- Moves a counter wheel on by a tenth of a turn when the wheel below it passes from 9 to 0, and locks it the rest of the time.
- Datum: the wheels' axle and the middle of the gap between them; + is toward the higher wheel.
- Bearing: a fixed nylon pin, 1.5 mm across, 4.2 mm from the axle, in a 4.6 mm cup whose floor is at +1.4.
- Higher wheel: 30 inner teeth, module 0.4, 20°, shift 0.4, from +0.4 to +2.1.
- Lower wheel: two driving teeth of the same form, −1.25 to −0.4; then a smooth bore of radius 5.78, −2.1 to −1.25, with one notch out to 6.6.
- Both wheels are acetal. The lower turns at up to 2,000 rpm, so the lock takes blows.
- Greased, 70 °C; 150,000 a year, three in each counter.

The offset sets the tooth count: 30 − 2 × 4.2/0.4 = 9. Three teeth move the higher wheel 3/30 of a turn, exactly one figure.

To lock, every third tooth runs the full 3.3 mm length and the others stop 0.85 mm short. In that last stretch, two long teeth lie against the smooth bore. The pinion can't turn, because one of these two would have to swing out to 4.2 + 2.25 = 6.45 mm and the bore is 5.78. Only the notch lets it by. The nine-tooth stretch overlaps the driving teeth by 0.75 mm and the higher wheel's by 0.9.

The tips are 4.5 mm across, just inside the cup, which can then support them under a blow. The bore is 1.57 for free running. I mould it in PA6, as a different plastic from the acetal wheels, and sink the gate mark 0.3 mm into the end face that runs on the cup's floor.

That sink is a round recess about the bore, 2.5 mm across and 0.3 deep, with a 0.3 mm gate in it 1 mm from the axis. That leaves 0.21 mm of hub inside the tooth roots. A plain sink beside the bore, 1 mm across, 0.5 deep and centred 1.2 mm from the axis, would break 0.085 mm into the bore and cut one tooth off the hub over 0.5 of the 0.9 mm that drives the higher wheel.

CAD program (FreeCAD, mm):

```python
"""Transfer pinion. Every third tooth is long, and locks on the lower wheel's bore.

The z axis is the pinion's own, 4.2 mm from the wheels' axle; z = 0 is the middle of the gap, and +z points to the higher wheel.
"""

import FreeCAD as App
import Part
from FreeCAD import Vector
from math import acos, cos, pi, radians, sin, tan

end_play = 0.1
stub_play = 0.07
gate_seat_d, gate_seat_h = 2.5, 0.3  # recess about the bore; sinks the mark of a 0.3 mm gate, 1 mm from the axis, below the running face
module = 0.4
pressure_angle = radians(20)
backlash = 0.05
wheel_w = 4.2
wheel_pitch = 5
pinion_teeth = 9
carry_teeth = 3
carry_shift = 0.4
pinion_tip_r = 2.25
lock_root_r = 1.35
web = 0.8
roof = 0.6
lock_w = 0.85
segment_w = 0.85
pinion_pin_d = 1.5
wheel_gap = wheel_pitch - wheel_w
ring_depth = wheel_w - web - lock_w - segment_w
pocket_top = wheel_gap / 2 + ring_depth - roof - end_play
pinion_start, pinion_end = end_play - wheel_gap / 2 - segment_w - lock_w, pocket_top - end_play


def toothed(height, count, shift, tip=None, root=None, thinner=backlash / 2, every=1, m=module):
    """An involute gear, with a tooth on +x."""
    pitch_r = m * count / 2
    base_r = pitch_r * cos(pressure_angle)
    tip, root = tip or pitch_r + m * (1 + shift), root or pitch_r - m * (1.25 - shift)
    half = (m * (pi / 2 + 2 * shift * tan(pressure_angle)) - thinner) / (2 * pitch_r) + tan(pressure_angle) - pressure_angle
    flank = []
    for k in range(5):
        r = base_r + (tip - base_r) * (k / 4) ** 2
        roll = acos(base_r / r)
        angle = half - tan(roll) + roll
        flank.append(Vector(r * cos(angle), r * sin(angle), 0))
    other = [Vector(p.x, -p.y, 0) for p in flank]
    left, right = Part.BSplineCurve(), Part.BSplineCurve()
    left.interpolate(flank)
    right.interpolate(other)
    heel = Vector(root / 2, 0, 0)
    profile = Part.Wire([
        Part.makePolygon([heel, flank[0] * 0.7, flank[0]]).Edges[0],
        Part.LineSegment(flank[0] * 0.7, flank[0]).toShape(),
        left.toShape(),
        Part.Arc(flank[-1], Vector(tip, 0, 0), other[-1]).toShape(),
        right.toShape(),
        Part.LineSegment(other[0], other[0] * 0.7).toShape(),
        Part.LineSegment(other[0] * 0.7, heel).toShape(),
    ])
    tooth = Part.Face(profile).extrude(Vector(0, 0, height))
    gear = Part.makeCylinder(root, height)
    teeth = count // every
    for i in range(teeth):
        gear = gear.fuse(tooth.rotated(Vector(0, 0, 0), Vector(0, 0, 1), 360 / teeth * i))
    return gear.removeSplitter()


lock = toothed(lock_w, pinion_teeth, carry_shift, pinion_tip_r, lock_root_r, every=carry_teeth)
drive = toothed(pinion_end - pinion_start - lock_w, pinion_teeth, carry_shift, pinion_tip_r)

pinion = lock.translated(Vector(0, 0, pinion_start))
pinion = pinion.fuse(drive.translated(Vector(0, 0, pinion_start + lock_w))).removeSplitter()
pinion = pinion.cut(Part.makeCylinder((pinion_pin_d + stub_play) / 2, pinion_end - pinion_start + 2, Vector(0, 0, pinion_start - 1)))
pinion = pinion.cut(Part.makeCylinder(gate_seat_d / 2, gate_seat_h + 1, Vector(0, 0, pinion_end - gate_seat_h)))

result = pinion
Part.show(result)
```
